Under each drone motor, this lower half of a housing holds the speed controller and helps clamp the arm; 2,400 are needed a year, for dust and spray mist. From the motor's axis at arm height, x outward, a 40 mm tube comes from −x and ends at x −49. The upper half, a drum 84 mm across, meets this one at z 0 over a 0.7 mm seal. Four M3 screws come down at x −84 and −60, y ±26.5, and two M3 screws pass up at (21.2,±25.3), also holding a guard whose floor starts at z −29. The controller, 52 × 38 × 13 mm with an 8 mm plug on top, is centred at x −6, must stay below z 2, where the heads of the motor's screws hang, and gives off heat. A spray hose is anchored at x −73, z −30. Thrust is 150 N up at the motor's axis.

It has to clamp, enclose and cool, and 2,400 a year pays for a die, so I cast it in A380 and paint it. Plastic would hold the controller's heat in.

The drum has 2.5 mm walls and 2° of draft. Its floor is at z −22, which puts the top of the controller's plug at z 1.5. The controller is bonded to that floor, and five fins below it, 60 mm long and 6 mm high, pass its heat to the air. They end at z −28, 1 mm clear of the guard.

A half cuff grips the tube over 44 mm. Thrust acts 72 mm from its screws' middle, so it must hold 11 N m. Ears about 6 mm thick carry four M3 threads. The joint face stands back 0.35 mm, so the screws close on the tube first.

The neck's room runs on 6 mm past the tube's end, and its two lower corners alone would leave only 0.7 mm of the cuff's 3 mm wall, too thin to cast soundly or to carry the clamp's pull. So the outside of the neck starts at x −58, 3 mm before its room, which puts 2.5 mm round those corners.

Two bosses run through for the long screws and give the guard its seat at z −29. A lug with a 6 mm hole anchors the hose, and a 3 mm hole drains the drum.

CAD program (build123d, mm):

```python
"""Pod base."""

import math
from build123d import *

TUBE_D = 40
CLEAR = {3: 3.4, 4: 4.5, 5: 5.5}
EYE_DROP = 30
POD_R, POD_WALL, POD_DECK, POD_DECK_T, POD_BOTTOM, POD_SPLIT, DRAFT = 42, 2.5, 8, 3, -22, 0.35, 2
CUFF_R, CUFF_FROM, CUFF_TO, TUBE_STOP, NECK_HALF, NECK_LOW = 23, -93, -46, -49, 17, -15
EAR_MID, EAR_SIZE, EAR_T, EAR_PITCH = -72, (38, 63), 6.5, (24, 53)
POD_BOSS_R, POD_BOSS_ANGLE, POD_BOSS_D = 33, 50, 7
POD_SCREWS = [(POD_BOSS_R * math.cos(math.radians(a)), POD_BOSS_R * math.sin(math.radians(a))) for a in (POD_BOSS_ANGLE, -POD_BOSS_ANGLE)]
GATE_PAD = (2.4, 20)  # a flat where the gate is trimmed
FINS, FIN_PITCH, FIN_SIZE, FIN_H = 5, 8, (60, 2.4), 6
LUG_X, LUG_SIZE, LUG_Z, LUG_HOLE = -73, (7, 14), -36, 6
SAFETY_BOSS_D, SAFETY_BOSS_Z = 9, CUFF_R + 2.5
DRAIN_AT = (34, 0)
DRAIN_D = 3
CAGE_LOW = -29
PILOT_D = 28


def grid(dx, dy, x=0.0):
    return [(x + i * dx / 2, j * dy / 2) for i in (-1, 1) for j in (-1, 1)]


def outline(points, plane=Plane.XZ):
    """A closed sketch through the points: the half section of a turned piece, or a profile."""
    with BuildSketch(plane) as sketch:
        with BuildLine():
            Polyline(*points, close=True)
        make_face()
    return sketch.sketch


def bore(d, at, along, depth, point=False):
    """What a drill takes away, from a place along a direction."""
    section = [(0, 0), (d / 2, 0), (d / 2, depth), (0, depth + 0.3 * d * point)]
    return Plane(Vector(*at), z_dir=Vector(*along)) * Solid.revolve(Face(Wire.make_polygon([(r, 0, z) for r, z in section])), 360, Axis.Z)


def cone(d, z0, z1, draft, at=(0, 0)):
    """A boss or pin of diameter d at z0, which narrows toward z1 by the draft."""
    return Solid.make_cone(d / 2, d / 2 - abs(z1 - z0) * math.tan(math.radians(draft)), abs(z1 - z0), Plane((*at, z0), z_dir=(0, 0, z1 - z0)))


def block(size, at, z0, z1, draft, radius=1.5):
    """A rounded block of that size at z0, which narrows toward z1 by the draft."""
    less = abs(z1 - z0) * math.tan(math.radians(draft))
    with BuildPart() as part:
        for z, inset in ((z0, 0), (z1, less)):
            with BuildSketch(Plane.XY.offset(z)):
                with Locations(at):
                    RectangleRounded(size[0] - 2 * inset, size[1] - 2 * inset, radius - inset)
        loft()
    return part.part


def half_round(r, x0, x1, way, lean):
    """Half a cylinder along x, above (way 1) or below the split; lean: the draft of its two ends."""
    slope = [way * math.tan(math.radians(a)) for a in lean]
    low, high = way * POD_SPLIT, way * (r + 1)
    with BuildPart() as part:
        with BuildSketch(Plane.YZ.offset(x0 - 2)):
            Circle(r)
        extrude(amount=x1 - x0 + 4)
        extrude(outline([(x0, low), (x1, low), (x1 - slope[1] * high, high), (x0 + slope[0] * high, high)]), r + 1, both=True, mode=Mode.INTERSECT)
    return part.part


def blend(part, radius=0.8):
    """Rounds the inside corners that the last feature has left."""
    fillet([edge for edge in part.edges(Select.NEW) if abs(edge.center().Z) > POD_SPLIT + 0.01], radius)


def pod_form(way):
    """The outside of the pod's top (way 1) or base: drum, neck, cuff and ears."""
    split, far = way * POD_SPLIT, POD_DECK if way > 0 else POD_BOTTOM
    with BuildPart() as form:
        add(cone(2 * POD_R, split, far, DRAFT))
        fillet(form.edges().filter_by(GeomType.CIRCLE).sort_by(Axis.Z)[-1 if way > 0 else 0], 2)
        add(block((39, 2 * (NECK_HALF + POD_WALL)), (CUFF_TO + 7.5, 0), split, POD_DECK if way > 0 else NECK_LOW - POD_WALL, DRAFT))  # from 3 mm before its room, whose lower corners nearly reach through the cuff
        add(half_round(CUFF_R, CUFF_FROM, CUFF_TO, way, (DRAFT, DRAFT)))
        blend(form)
        add(block(GATE_PAD, (POD_R - GATE_PAD[0] / 2 + 0.3, 0), split, way * 3, DRAFT, 0.5))
        add(block(EAR_SIZE, (EAR_MID, 0), split, way * EAR_T, DRAFT, 4))
        blend(form)
        if way > 0:
            add(cone(SAFETY_BOSS_D, CUFF_R - 2, SAFETY_BOSS_Z, DRAFT, (EAR_MID, 0)))
            blend(form)
        else:
            add(block(LUG_SIZE, (LUG_X, 0), -CUFF_R + 2, LUG_Z, DRAFT, 2))
            blend(form)
            add([block(FIN_SIZE, (0, (k - (FINS - 1) / 2) * FIN_PITCH), POD_BOTTOM + 0.5, POD_BOTTOM - FIN_H, DRAFT, 1) for k in range(FINS)])
            blend(form)
            add([cone(POD_BOSS_D + 0.6, POD_BOTTOM + 0.5, CAGE_LOW, DRAFT, at) for at in POD_SCREWS])
            blend(form)
    return form.part


def pod_room(way):
    """What the die's core takes out of it."""
    split, far = way * POD_SPLIT, POD_DECK - POD_DECK_T if way > 0 else POD_BOTTOM + POD_WALL
    with BuildPart() as room:
        add(cone(2 * (POD_R - POD_WALL), split, far, DRAFT))
        fillet(room.edges().filter_by(GeomType.CIRCLE).sort_by(Axis.Z)[-1 if way > 0 else 0], 1)
        add(block((30, 2 * NECK_HALF), (TUBE_STOP + 9, 0), split, far if way > 0 else NECK_LOW, DRAFT))
        add(half_round(TUBE_D / 2, CUFF_FROM - 1, TUBE_STOP + 0.7, way, (0, DRAFT)))
        add([cone(POD_BOSS_D + abs(far) * 0.05, far + way, split, 1.5, at) for at in POD_SCREWS], mode=Mode.SUBTRACT)
    return room.part


def pod_casting(way):
    with BuildPart() as casting:
        add(pod_form(way))
        add(pod_room(way), mode=Mode.SUBTRACT)
        if way > 0:
            add(bore(PILOT_D - 1, (0, 0, 1), (0, 0, 1), POD_DECK), mode=Mode.SUBTRACT)
        else:  # the two bosses meet the top, and the cuff stays open to be drawn shut
            add([cone(POD_BOSS_D - 1, -POD_SPLIT, POD_SPLIT, DRAFT, at) for at in POD_SCREWS])
    return casting.part


EAR_SCREWS = grid(*EAR_PITCH, EAR_MID)

with BuildPart() as base:
    add(pod_casting(-1))
    for d, places in ((3, EAR_SCREWS), (CLEAR[3], POD_SCREWS), (DRAIN_D, [DRAIN_AT])):
        with Locations(*places):
            Hole(d / 2)
    add(bore(LUG_HOLE, (LUG_X - 5, 0, -EYE_DROP), (1, 0, 0), 10), mode=Mode.SUBTRACT)

result = base.part
```
